Coolant must not get into a motor's encoder chamber through the joint between the cast housing and its cover (IP65, up to about 80 °C, some oil). Design the seal for that joint; x and y start at the shaft axis.
- Metal feet on the cover hold the two faces 0.8 mm apart.
- Both faces end at a 108.3 mm circle with a block 75.3 mm wide on top, up to y 69 on the cover and y 70 on the housing.
- The housing's opening is 101 mm across, with a channel 58 mm wide up to y 59. Bosses of 5 mm radius stand in it round the lower screws.
- M4 screws at (±33.3, 50) and (±32, -37.5). Their holes in the cover are 5.2 mm wide at the joint.
- The feet lie within 7 mm circles, centred 3.2 mm outside the screws: sideways at the upper two, radially at the lower two.
- 5,000 a year, placed by hand.

A flat gasket is enough, since the feet fix the gap. NBR sheet stands oil and coolant, and a steel-rule die cuts it cheaply. At 1 mm thick it is squeezed by 0.2 mm, a fifth.

The feet need metal contact, so the rubber is cut away 0.4 mm clear of each. These cuts run into the screw holes and out to the edge, which is harmless only because the seal line passes inside every screw. There the clamped strip is narrowest, about 1.7 mm beside the upper screws, between the cover's holes and the housing's channel. That is the place to watch in a spray test.

The inner edge follows the opening. In the channel it stands 1.5 mm in from each side, so a slight shift by hand doesn't uncover the narrow strip. The outer edge is flush with the cover's.

The model, in OpenSCAD:

```openscad
// Cover gasket.

$fn = 256;

SIDE = 140;
CLEARANCE = 4.5;  // hole for an M4 cover screw
PLATE_T = 8;
BODY_L = 49;
PAD_W = 77;
BODY_D = 110;
BODY_DRAFT = 1.2;
CHAMBER_D = 101;
CHAMBER_W = 58;
CHAMBER_TOP = 59;
COVER_HOLES = [[33.3, 50], [-33.3, 50], [-32, -37.5], [32, -37.5]];
GASKET_T = 1;
FOOT_R = 3.5;
FOOT_OUT = 3.2;  // a foot outside each screw sets the gasket's squeeze
eps = 0.01;

// The rear housing's body: a drum with the connector pad on it.
module body_outline(inset, top, corner) {
    width = PAD_W - 2 * inset;
    offset(r = corner) offset(delta = -corner)
        offset(r = -5) offset(delta = 5)
            union() {
                circle(r = BODY_D / 2 - inset);
                translate([-width / 2, 0]) square([width, top]);
            }
}

// The room round the encoder, with the bosses of the cover's screws standing in it.
module chamber_outline(d = CHAMBER_D, width = CHAMBER_W, top = CHAMBER_TOP, boss = 5) {
    offset(r = 3) offset(delta = -3)
        difference() {
            offset(r = -3) offset(delta = 3)
                union() {
                    circle(d = d);
                    translate([-width / 2, 0]) square([width, top]);
                }
            for (i = [2, 3])
                translate(COVER_HOLES[i]) circle(r = boss);
        }
}

function outward(p) = let (v = [p[0], min(p[1], 0)]) v / norm(v);

COVER_INSET = (BODY_L - PLATE_T) * tan(BODY_DRAFT);
FEET = [for (hole = COVER_HOLES) hole + outward(hole) * FOOT_OUT];

module gasket() {
    linear_extrude(height = GASKET_T)
        difference() {
            body_outline(COVER_INSET, SIDE / 2 - 1, 4);
            chamber_outline(width = CHAMBER_W - 3, boss = 5.5);
            for (hole = COVER_HOLES)
                translate(hole) circle(d = CLEARANCE);
            for (foot = FEET)
                translate(foot) circle(r = FOOT_R + 0.4);
        }
}

gasket();
```
